This part carries one wheel's bearings outside the hull of a patrol robot. Datum is the face of the steel plate that it bolts to.

- Plate: a 50 mm bore, free for the first 3.5 mm of its depth, and six M6 tapped holes on a 94 mm circle.
- Shaft: 25 mm, with two 6205 bearings (52 mm outside, 15 wide) at 14 to 29 and 69 to 84 mm from the datum. Their inner rings are tight on the shaft.
- Hub: a 40 mm nose turns with the shaft from 87 mm outward. It widens beyond 100 mm.

The wheel presses with up to 960 N at 132 mm and pushes sideways, either way, with 260 N at the ground, 188 mm below the axle. Water and grit must stay out of the bearings. Make 400 a year.

I turn it from 6061-T6 bar: a 112 mm flange, 10 mm thick, and a 68 mm barrel that ends at 97 mm, 3 mm short of where the hub widens. A 3 mm spigot centres it in the plate.

Both bearings sit in one straight 52 mm bore, cut in a single chucking so that they line up. The outer rings slide in, since the inner ones are already tight. A shoulder at 14 mm takes inward thrust, and a circlip groove at 84 mm takes outward thrust. Past the groove, the same bore holds a 40 x 52 x 7 lip seal that runs on the hub's nose.

The barrel's wall is 8 mm over the bearings. Next to the flange, the wheel's load and side push make about 160 N m on 20,300 mm³, or 8 MPa, so the wall is there to keep the seats round. Anodising protects the outside.

The model, in build123d:

```python
"""Axle housing."""

from math import cos, radians, sin
from build123d import *

SPIGOT = 50
FLANGE_D, FLANGE_T, FLANGE_CIRCLE, BARREL_D, BARREL_L = 112, 10, 94, 68, 97
B6205 = (25, 52, 15, 33.6)
INNER_SEAT = 14
CLIP_SEAT = 84
ON_BASE = (Align.CENTER, Align.CENTER, Align.MIN)
CLEAR = {2: 2.4, 3: 3.4, 4: 4.5, 5: 5.5, 6: 6.6, 8: 9, 10: 11}


def ring(d, count, start=0):
    return [(d / 2 * cos(radians(start + 360 * k / count)), d / 2 * sin(radians(start + 360 * k / count))) for k in range(count)]


def outline(points, plane=Plane.XY):
    """A sketch through corners (x, y) or (x, y, radius)."""
    with BuildSketch(plane) as sketch:
        Polygon(*[p[:2] for p in points], align=None)
        for x, y, r in (p for p in points if len(p) == 3):
            fillet(sketch.vertices().sort_by_distance((x, y, 0))[0], r)
    return sketch.sketch


def turn(profile, mode=Mode.ADD):
    """Revolves corners (radius, z) about z."""
    revolve(outline(profile, Plane.XZ), Axis.Z, mode=mode)


def boss(d, z0, z1, spots=((0, 0),), on=Location(), mode=Mode.ADD):
    """Round bosses from z0 to z1 of the place on."""
    with Locations(*[on * Pos(x, y, z0) for x, y in spots]):
        Cylinder(d / 2, z1 - z0, align=ON_BASE, mode=mode)


def holes(d, z0, z1, spots=((0, 0),), on=Location()):
    boss(d, z0, z1, spots, on, Mode.SUBTRACT)


AXLE_SCREWS = ring(FLANGE_CIRCLE, 6)
SEAT_R = B6205[1] / 2 + 0.01
HOUSING_OUTSIDE = [(SPIGOT / 2 - 0.52, -3), (SPIGOT / 2 - 0.02, -2.5), (SPIGOT / 2 - 0.02, 0), (FLANGE_D / 2 - 1, 0), (FLANGE_D / 2, 1), (FLANGE_D / 2, FLANGE_T - 1),
                   (FLANGE_D / 2 - 1, FLANGE_T), (BARREL_D / 2 + 3, FLANGE_T), (BARREL_D / 2, FLANGE_T + 3), (BARREL_D / 2, BARREL_L - 1), (BARREL_D / 2 - 1, BARREL_L)]
HOUSING_BORE = [(SEAT_R + 0.5, BARREL_L), (SEAT_R, BARREL_L - 1), (SEAT_R, INNER_SEAT), (22, INNER_SEAT), (22, -3)]
CLIP_GROOVE = (55, CLIP_SEAT, CLIP_SEAT + 2.15)  # DIN 472, 52 x 2

with BuildPart() as housing:
    turn(HOUSING_OUTSIDE + HOUSING_BORE)
    holes(*CLIP_GROOVE)
    holes(CLEAR[6], 0, FLANGE_T, AXLE_SCREWS)

result = housing.part
```
